A hand-lifted carriage on a chromatograph slides 330 mm up and down inside a narrow tower. It needs a pair of upright guides, 40 mm apart. This is the specification for one.

The guide stands on a 2 mm floor sheet whose top is at z 10, and can be reached from below through that sheet. Its upper end is at z 610, inside a head block that can be reached from above. Block and carriage will be bored to suit; the carriage uses plain polymer bushes.

The normal side load is about 15 N at each bush. A user's knock puts 40 N on one guide at mid-height, and it must then move less than 1 mm, or the carriage rubs in its slot. Solvent vapour is present, and grease would collect silica dust. Quantity: 600 a year.

Stiffness sets the diameter. As a 600 mm beam resting on its ends, a 12 mm steel shaft moves 40 × 600³ / (48 × 210,000 × 1,018) = 0.84 mm under the knock. A 10 mm shaft would move 1.7 mm and let the carriage rub.

Hardened and ground shafting is bought in bar form. Its surface suits dry polymer bushes as delivered, so it needs neither grease nor grinding. The bar is cut to 600 mm and blackened.

Both ends are reachable along the axis, so each gets an M5 thread 12 mm deep. One screw from below and one from above hold the shaft. This leaves the full outside diameter smooth, and the carriage can be slid on from the top before the head block is fitted. The two ends are alike, so the shaft cannot be fitted upside down. Sharp outer edges would shave the polymer bushes as the carriage is slid on, so both ends have a 1 mm × 45° chamfer.

The part in build123d (millimetres):

```python
"""Guide shaft. Its lower end is at z 0 here, which is z 10 in the specification."""

from build123d import *

PITCH = {3: 0.5, 4: 0.7, 5: 0.8, 6: 1, 6.35: 0.907, 10: 1, 16: 1.5}  # 6.35 is 1/4-28 UNF; 10 and 16 are fine threads
SHEET = 2
FLOOR_Z = 8
FLOOR_TOP = FLOOR_Z + SHEET
SHAFT_D = 12
SHAFT_TOP = 610


def sunk(places, depth):
    return [at * Pos(0, 0, -depth) for at in places]


def rod(d, start, end, places=(Location(),), mode=Mode.ADD):
    with Locations(*sunk(places, -min(start, end))):
        Cylinder(d / 2, abs(end - start), align=(Align.CENTER, Align.CENTER, Align.MIN), mode=mode)


def drill(places, d, depth=3 * SHEET):
    rod(d, -depth, 0, places, Mode.SUBTRACT)


def tap(places, d, depth):
    """A blind thread, drilled two pitches deeper."""
    drill(places, d, depth)
    drill(places, round((d - PITCH[d]) * 20) / 20, depth + 2 * PITCH[d])


length = SHAFT_TOP - FLOOR_TOP
with BuildPart() as shaft:
    rod(SHAFT_D, 0, length)
    chamfer(shaft.edges().filter_by(GeomType.CIRCLE), 1)  # leads the bushes on
    tap([Pos(0, 0, length), Rot(180, 0, 0)], 5, 12)

result = shaft.part
```
